On a forestry mower a raised bar bends saplings over. At each end its frame has a joint where three tubes meet, all 50 mm wide across the machine. Seen from the side and measured from the M16 bolt that holds the brace's top, an upright post is centred 47 mm ahead and ends 20 mm below it. An arm is centred 83 mm ahead and 28 below at its lower end, and rises forward at 38°. In that view post and arm are 50 mm deep too, and the brace 30. Post and arm are welded for good; the brace must come off. The bar may be pushed back with 27 kN at one end, 195 mm above the bolt, which puts 96 kN into the brace. Each joint takes a pair of these parts, 320 a year.

Two flat plates, one on each side of the tubes, put the brace's bolt in double shear and give post and arm long welds on both faces. They are cut by laser from 9.5 mm S355, all to one outline.

The brace's 96 kN presses on two plates: 96,000 / (2 × 9.5 × 16) = 316 MPa, below yield, so thinner stock won't do. Just ahead of the post the pair is about 104 mm deep. The push has a lever of some 205 mm there and bends it with 5.5 kNm, which together with the direct thrust makes about 175 MPa.

The outline, about 183 by 142 mm, reaches forward along the arm and down along the post. The inner corner between them has a 20 mm radius, so the stress doesn't gather there. The single hole is 16.5 mm, close to the bolt, to keep the joint from rattling.

The part in build123d (millimetres):

```python
"""Push gusset. x runs to the rear and z up, from the machine's origin; the brace's bolt is at BRACE_TOP."""

from build123d import *

T10 = 9.53
BRACE_TOP = (-1652, 980)
PUSH_GUSSET = [(-1780, 1022, 6), (-1640, 1024, 20), (-1626, 954, 20), (-1656, 886, 8), (-1734, 882, 8), (-1740, 918, 20), (-1812, 974, 6)]
SIDE = Plane.XZ


def outline(points, mode=Mode.ADD):
    """A polygon in the open sketch; a third number rounds that corner."""
    if sum(a[0] * b[1] - b[0] * a[1] for a, b in zip(points, [*points[1:], points[0]])) < 0:
        points = points[::-1]
    face = Face(Wire.make_polygon([p[:2] for p in points]))
    for x, y, radius in (p for p in points if len(p) == 3):
        face = face.fillet_2d(radius, [face.vertices().sort_by_distance((x, y, 0))[0]])
    add(face, mode=mode)


def discs(points, d, mode=Mode.ADD):
    with Locations(*points):
        Circle(d / 2, mode=mode)


def holes(points, d):
    discs(points, d, Mode.SUBTRACT)


with BuildPart() as part:
    with BuildSketch(SIDE):
        outline(PUSH_GUSSET)
        holes([BRACE_TOP], 16.5)
    extrude(amount=T10 / 2, both=True)

result = part.part
```
